- Long side wall of a tabletop football game, indoors; 20,000 a year.
- Datum: mid-length, lower edge, inner face (x along, y up).
- Rod bearings clip across 12 mm of wall: 19.1 mm press bodies, 31 mm flanges, at x ±68.5, ±205.5, ±342.5, y 183. Under each body, a half-round key 4.3 wide enters 3.5 from inside.
- Ball-serving liner: 43.5 body, at (0, 169).
- Playing field: 6 thick, underside at y 105, edge 4.5 beyond the inner face, square ends at x ±415.5. Goal walls cover x 411 to 423.
- M6 bolts: x ±448.5, y 18, 71, 146. Dry 6 mm dowels standing out 7: x ±417, y 133, 165.
- Countersunk screws from outside: 4 mm at (±492, 45), M4 at (0, 81).
- End boxes finish at x ±498, y 197; their tops are level to x ±457.6, then slope down to y 127 at the ends.
- A slammed rod pushes one bearing outwards with 300 N.

The bearings fix the wall at 12 mm, so I take decor-faced MDF of that thickness and rout it, inner face first. Only the countersinks and the rounding of the outer edge need the outer face.

The panel is 996 by 210 mm, which stands 13 mm above the end boxes and leaves 17.5 mm of board over the 19 mm bearing bores. The top corners are rounded to 32 mm. A bearing's flange spreads 300 N over 471 mm², only 0.6 MPa.

The field lies in a groove 6.5 wide and 5 deep, which leaves 7 mm of board. The groove's round ends start at x 416.75, past the field's square corners, and stay hidden behind the goal walls.

Bolt holes are 7.5 mm, so the dowels locate the panel and the bolts only clamp. The dowel holes stop 8 deep, with 4 mm left under the show face. The end countersinks come within 2 mm of the panel's ends; those screws must not be overtightened.

CAD program (CadQuery, mm):

```python
"""Side panel. Its inner face lies on z = 0."""

import cadquery as cq

LENGTH = 996
HEIGHT = 375
SIDE_H, SIDE_CORNER, SIDE_EDGE_R = 210, 32, 1
BOARD = 12  # MDF; its oak decor foil and edge banding count as finish
SIDE_Z = HEIGHT - SIDE_H
FIELD_Z = 276
FIELD_T = 6
GROOVE_W = 6.5
GROOVE_DEPTH = 5
GROOVE_Z = FIELD_Z - FIELD_T + GROOVE_W / 2
BRACE_H = 48
BRACE_Z = FIELD_Z - FIELD_T - BRACE_H / 2
SERVE_Z = 334
GOAL_X = 411
GROOVE_HALF = GOAL_X + 9  # the groove stops behind the goal wall
LEG = 75
LEG_X = (LENGTH - LEG) / 2 - BOARD
WOOD_DOWEL_D = 6  # diameter, and the drill's
LEG_BOLT_Z, BOX_BOLT_Z = (183, 236), 311
BOLT_HOLE = 7.5
END_SCREW_X, END_SCREW_Z = (LENGTH - BOARD) / 2, 210
SCREW_D = 4
SCREW_HOLE = 4.5
BRACE_SCREW_HEAD = 8.96
DOWEL_Z, DOWEL_IN_SIDE = (298, 330), 7  # glued in the goal wall and dry in the side, which comes off
DOWEL_X = GOAL_X + BOARD / 2
DOWEL_FACE_DEPTH = DOWEL_IN_SIDE + 1
ROD_Z = 348
ROD_PITCH = 137
ROD_X = [(k - 2.5) * ROD_PITCH for k in range(6)]
BEARING = dict(bore=13, flange=31, hub=4, play=-0.05, fingers=6, land=5)  # both halves are pressed into the side
SERVE = dict(bore=38, flange=49, hub=3.5, play=0.25, fingers=12, land=1)
LINER_WALL = 3
LINER_SEAT = 4
KEYWAY_D = SCREW_HOLE
KEYWAY_DEPTH = LINER_SEAT + 1
BEARING_HOLE, SERVE_HOLE = (liner["bore"] + 2 * LINER_WALL for liner in (BEARING, SERVE))
SIDE_BOLTS = [(s * LEG_X, z) for s in (-1, 1) for z in (*LEG_BOLT_Z, BOX_BOLT_Z)]
SIDE_SCREWS, BRACE_SCREWS = [(s * END_SCREW_X, END_SCREW_Z) for s in (-1, 1)], [(0, BRACE_Z)]
KEYWAYS = [(x, ROD_Z - BEARING_HOLE / 2) for x in ROD_X]
SIDE_DOWELS = [(s * DOWEL_X, z) for s in (-1, 1) for z in DOWEL_Z]


def on_side(points):
    return [(x, z - SIDE_Z) for x, z in points]


side = (
    cq.Workplane("XY", origin=(0, 0, -BOARD))
    .box(LENGTH, SIDE_H, BOARD, centered=(True, False, False))
    .edges("|Z and >Y")
    .fillet(SIDE_CORNER)
    .faces("|Z")
    .edges()
    .fillet(SIDE_EDGE_R)
)

side = (
    side.copyWorkplane(cq.Workplane("XY"))
    .pushPoints(on_side([(0, GROOVE_Z)]))
    .slot2D(2 * GROOVE_HALF, GROOVE_W)
    .cutBlind(-GROOVE_DEPTH)
    .pushPoints(on_side((x, ROD_Z) for x in ROD_X))
    .hole(BEARING_HOLE)
    .pushPoints(on_side(KEYWAYS))
    .hole(KEYWAY_D, KEYWAY_DEPTH)
    .pushPoints(on_side([(0, SERVE_Z)]))
    .hole(SERVE_HOLE)
    .pushPoints(on_side(SIDE_BOLTS))
    .hole(BOLT_HOLE)
    .pushPoints(on_side(SIDE_DOWELS))
    .hole(WOOD_DOWEL_D, DOWEL_FACE_DEPTH)
)

side = (
    side.copyWorkplane(cq.Workplane("back", origin=(0, 0, -BOARD)))
    .pushPoints(on_side(SIDE_SCREWS))
    .cskHole(SCREW_HOLE, 2 * SCREW_D, 90)
    .pushPoints(on_side(BRACE_SCREWS))
    .cskHole(SCREW_HOLE, BRACE_SCREW_HEAD, 90)
)

result = side
```
